- Joins a landing strut to a skid under a 25 kg drone, and rubs on the ground.
- Skid: carbon tube of 20 mm outside diameter, running through the joint. Its axis is the datum and lies 12 mm above the ground.
- Strut: carbon tube of 16 mm outside diameter, square to the skid, ending 12 mm from the skid's axis. It leans 24° from upright, sideways.
- Worst landing: 510 N straight up from the ground.
- Grass, grit, sun and rain, 0 to 40 °C.
- 600 a year.

The ground's push of 510 N splits into 466 N along the strut and 207 N across it. Both tubes need long sockets, and the bottom must be round, since the strut's lean turns the joint about the skid.

ASA stands the sun, and 600 a year do not pay for a mould, so the tee is printed. It is built up sideways, square to both tubes, so the layers run along skid and strut and bending does not peel them.

The sleeve is 44 mm long and 24 mm outside, which sets the skid's axis at its 12 mm. The neck is 23 mm across and holds the strut over 30 mm. Its wall is 3.4 mm; at the strut's end 207 N × 12 mm bends it to about 3 MPa. Both bores are 0.2 mm over their tubes, for adhesive.

CAD program (CadQuery, mm):

```python
"""Skid tee, drawn with the skid's axis along y through the origin and the strut along z. On the drone it leans 24° about the skid."""

import cadquery as cq

FIT = 0.1  # gap for adhesive all round each tube
SKID_Z = 12
SKID_D = 20
STRUT_D = 16
TEE_L = 44
TEE_NECK = 42
TEE_WALL = 3.5

skid_end = cq.Workplane("XZ", origin=(0, TEE_L / 2, 0))

tee = skid_end.circle(SKID_Z).extrude(TEE_L).edges("%CIRCLE").chamfer(1)
tee = tee.union(cq.Workplane("XY").circle(STRUT_D / 2 + TEE_WALL).extrude(TEE_NECK))
tee = tee.cut(skid_end.circle(SKID_D / 2 + FIT).extrude(TEE_L))
tee = tee.cut(
    cq.Workplane("XY", origin=(0, 0, SKID_Z)).circle(STRUT_D / 2 + FIT).extrude(TEE_NECK)
)

result = tee
```
